An optical encoder has to be mounted behind a motor's sensor housing and driven by a bellows coupling. Zero is the housing's rear face; positions in mm count backward.

- Housing: 68 bore with a chamfer 1.5 deep, clear for 20 outside a 46 circle; four M4 threads on a 79 circle, on the diagonals; a 3.1 hole for a clocking pin on 79, 13° left of the top from behind.
- Encoder: face at 31, 59 across, 30 pilot 3 long, three M3 threads in its front on a 42 circle, one at the top. Its shaft reaches forward to 15.
- Coupling: 25 across, from −1.5 to 24.5, already on the motor shaft. Its rear set screw, at 20.5, is tightened from the right once the encoder is in place.
- A 25 × 38 cover with a rubber gasket and four M2.5 screws, 17 × 29 apart, closes that access.

The encoder's shaft mustn't be knocked while it is fitted. IP44. 400 needed yearly.

The encoder's shaft enters the coupling over the last 9.5 mm of travel. I make the front spigot 13 mm long, so it enters the housing's bore 3.5 mm before the shafts meet, and past the chamfers it is centred 1 mm before.

The encoder's threads face forward, so its screws go in from inside, through a 5 mm end wall, before the unit is mounted. Between that wall and the 87 mm flange runs a 64 mm tube with a 56 mm bore, roomy enough for the coupling.

A flat cheek on the right carries the cover. Its 14 × 20 mm window spans the set screw at 20.5. O-ring grooves in the spigot and in the rear face seal both joints. A small tapped hole holds the clocking screw, whose tip serves as the pin.

The ribs are only 2.5 mm thick, which is thin for a sand mould, so I have it investment cast in A356. Spigot and encoder seat are then turned.

CAD program (FreeCAD, mm):

```python
"""Adapter.

X runs backward along the shaft's axis; the housing's rear face, zero in the brief, is at X = 205. Z is up, and Y points right as seen from behind.
"""

import math
import FreeCAD as App
import Part
from FreeCAD import Vector

PITCH = {2.5: 0.45, 3: 0.5, 4: 0.7, 5: 0.8, 6: 1, 8: 1.25}
TAP_DRILL = {2.5: 2.05, 3: 2.5, 4: 3.3, 5: 4.2, 6: 5, 8: 6.8}
CLEARANCE = {2.5: 2.9, 3: 3.4, 4: 4.5, 5: 5.5, 6: 6.6, 8: 9}
DRILL_POINT = 140
LEAD_IN = 0.5
SPIGOT_PLAY = 0.1
RING_GROOVE_W = 2.65
RING_GROOVE_H = 1.55
SENSOR_BORE = 68
REGISTER_GROOVE = 2
DRUM_END = 205
DRUM_CIRCLE = 79
ADAPTER_D, ADAPTER_FLANGE_T, ADAPTER_TUBE_D, ADAPTER_END = 87, 5, 64, 236
ADAPTER_FACE = DRUM_END + ADAPTER_FLANGE_T
ADAPTER_BORE = 56
ADAPTER_WALL_T = 5
ADAPTER_SPIGOT = 13  # it guides before the encoder's shaft meets the coupling
FACE_GROOVE_D, FACE_GROOVE_W = 52, 2.5  # O-ring under the encoder
ADAPTER_RIB_T, ADAPTER_RIB_Y, ADAPTER_RIB_SLOPE, ADAPTER_RIB_KNEE = 2.5, 18.5, 6, 6
CHEEK_H, CHEEK_Y = 40, 38
CLOCK_SCREW_ANGLE = 103
WINDOW_X, WINDOW_L, WINDOW_H, WINDOW_R = 223.5, 14, 20, 3.5
COVER_SCREWS = (17, 29)
COVER_THREAD = 6.5
ENCODER_PILOT_D = 30
ENCODER_CIRCLE = 42
SHAFT = Vector(1, 0, 0)


def slope(length, angle):
    return length * math.tan(math.radians(angle))


def polar(r, angle):
    return r * math.cos(math.radians(angle)), r * math.sin(math.radians(angle))


def turned(*points):
    """A section revolved about X, from (x, diameter) or (x, diameter, corner radius); the last corner is sharp."""
    corners = [Vector(p[0], p[1] / 2, 0) for p in points]
    edges, last = [], corners[-1]
    for i, corner in enumerate(corners):
        if len(points[i]) == 3:
            radius = points[i][2]
            before = (corners[i - 1] - corner).normalize()
            after = (corners[i + 1] - corner).normalize()
            half = before.getAngle(after) / 2
            start = corner + before * (radius / math.tan(half))
            end = corner + after * (radius / math.tan(half))
            middle = corner + (before + after).normalize() * (radius / math.sin(half) - radius)
            edges += [Part.makeLine(last, start), Part.Arc(start, middle, end).toShape()]
            last = end
        else:
            edges.append(Part.makeLine(last, corner))
            last = corner
    return Part.Face(Part.Wire(edges)).revolve(Vector(0, 0, 0), SHAFT, 360)


def drill_depth(size, thread, spare=3):
    return thread + spare * PITCH[size]


def tapped(size, thread, spare=3):
    """A blind hole from the origin toward -X, with the drill's point."""
    d, depth = TAP_DRILL[size], drill_depth(size, thread, spare)
    return turned((0, 0), (0, size), (-thread, size), (-thread, d), (-depth, d),
                  (-depth - slope(d / 2, 90 - DRILL_POINT / 2), 0))


def ring_groove(x, d):
    return [(x, d), (x, d - 2 * RING_GROOVE_H), (x + RING_GROOVE_W, d - 2 * RING_GROOVE_H), (x + RING_GROOVE_W, d)]


REGISTER_D = SENSOR_BORE - SPIGOT_PLAY
ADAPTER_STOCK = 1
ADAPTER_NOSE = DRUM_END - ADAPTER_SPIGOT


def adapter_rib(y):
    """Stands on both sides of the tube, with a round knee and rounded edges."""
    back, top = ADAPTER_END + ADAPTER_STOCK, math.sqrt((ADAPTER_D / 2 - 0.1) ** 2 - (abs(y) + ADAPTER_RIB_T / 2) ** 2)
    foot = ADAPTER_TUBE_D / 2 - 1
    side = [(back, foot), (back - ADAPTER_RIB_SLOPE * (top - foot) / (ADAPTER_D / 2 - foot) - 1, top), (ADAPTER_FACE, top)]
    outline = [(x, -z) for x, z in side[::-1]] + side
    points = [Vector(x, y - ADAPTER_RIB_T / 2, z) for x, z in outline]
    rib = Part.Face(Part.makePolygon(points + points[:1])).extrude(Vector(0, ADAPTER_RIB_T, 0))

    def between(shape):
        return [e for e in shape.Edges if ADAPTER_FACE + 0.1 < e.CenterOfMass.x < back - 0.1]

    rib = rib.makeFillet(ADAPTER_RIB_KNEE, [e for e in between(rib) if e.BoundBox.YLength > 1])
    return rib.makeFillet(0.4 * ADAPTER_RIB_T, [e for e in between(rib) if e.BoundBox.YLength < 0.1])


ADAPTER_GROOVE_X = DRUM_END - REGISTER_GROOVE - RING_GROOVE_W


def adapter_body():
    back = ADAPTER_END + ADAPTER_STOCK
    # flange and cheeks, trimmed to the flange's circle, and ribs
    width = ADAPTER_D + 2
    flange = Part.makeBox(ADAPTER_FLANGE_T + 1, width, width, Vector(DRUM_END - 1, -width / 2, -width / 2))
    cheeks = Part.makeBox(back + 1 - DRUM_END, ADAPTER_D, CHEEK_H, Vector(DRUM_END, CHEEK_Y - ADAPTER_D, -CHEEK_H / 2))
    disc = Part.makeCylinder(ADAPTER_D / 2, back - DRUM_END, Vector(DRUM_END, 0, 0), SHAFT)
    body = disc.common(flange.fuse(cheeks))
    ribs = [adapter_rib(y) for y in (-ADAPTER_RIB_Y, 0, ADAPTER_RIB_Y)]
    # tube and spigot
    tube = turned((ADAPTER_NOSE, 0), (ADAPTER_NOSE, REGISTER_D - 2), (ADAPTER_NOSE + 1, REGISTER_D),
                  *ring_groove(ADAPTER_GROOVE_X, REGISTER_D),
                  (ADAPTER_FACE, REGISTER_D), (ADAPTER_FACE, ADAPTER_TUBE_D, 1), (back, ADAPTER_TUBE_D), (back, 0))
    return body.multiFuse([tube] + ribs).removeSplitter()


adapter = adapter_body()

# bore and rear face
front, back, wall = ADAPTER_NOSE - 2, ADAPTER_END + 2, ADAPTER_END - ADAPTER_WALL_T
adapter = adapter.cut(turned((front, 0), (front, ADAPTER_BORE), (wall, ADAPTER_BORE, 2), (wall, ENCODER_PILOT_D),
                             (ADAPTER_END - LEAD_IN, ENCODER_PILOT_D), (ADAPTER_END, ENCODER_PILOT_D + 1),
                             (ADAPTER_END, ADAPTER_D + 2), (back, ADAPTER_D + 2), (back, 0)))
inner, outer = FACE_GROOVE_D - FACE_GROOVE_W, FACE_GROOVE_D + FACE_GROOVE_W
adapter = adapter.cut(turned((ADAPTER_END - RING_GROOVE_H, inner), (ADAPTER_END - RING_GROOVE_H, outer),
                             (back, outer), (back, inner)))

# screw holes of the flange and the encoder
for angle, d in [(45, CLEARANCE[4]), (135, CLEARANCE[4]), (225, CLEARANCE[4]), (315, CLEARANCE[4]), (CLOCK_SCREW_ANGLE, 3)]:
    y, z = polar(DRUM_CIRCLE / 2, angle)
    adapter = adapter.cut(Part.makeCylinder(d / 2, ADAPTER_FLANGE_T + 2, Vector(DRUM_END - 1, y, z), SHAFT))
for angle in (90, 210, 330):
    y, z = polar(ENCODER_CIRCLE / 2, angle)
    adapter = adapter.cut(Part.makeCylinder(CLEARANCE[3] / 2, ADAPTER_WALL_T + 2, Vector(wall - 1, y, z), SHAFT))

# screws of the cover, and the window to the coupling
screw = tapped(2.5, COVER_THREAD)
for x in (WINDOW_X - COVER_SCREWS[0] / 2, WINDOW_X + COVER_SCREWS[0] / 2):
    for z in (-COVER_SCREWS[1] / 2, COVER_SCREWS[1] / 2):
        place = App.Placement(Vector(x, CHEEK_Y, z), App.Rotation(Vector(0, 0, 1), 90))
        adapter = adapter.cut(screw.transformed(place.toMatrix()))
window = Part.makeBox(WINDOW_L, CHEEK_Y / 2 + 1, WINDOW_H, Vector(WINDOW_X - WINDOW_L / 2, CHEEK_Y / 2, -WINDOW_H / 2))
window = window.makeFillet(WINDOW_R, [e for e in window.Edges if e.BoundBox.YLength > 1])
adapter = adapter.cut(window)

result = adapter
Part.show(result)
```
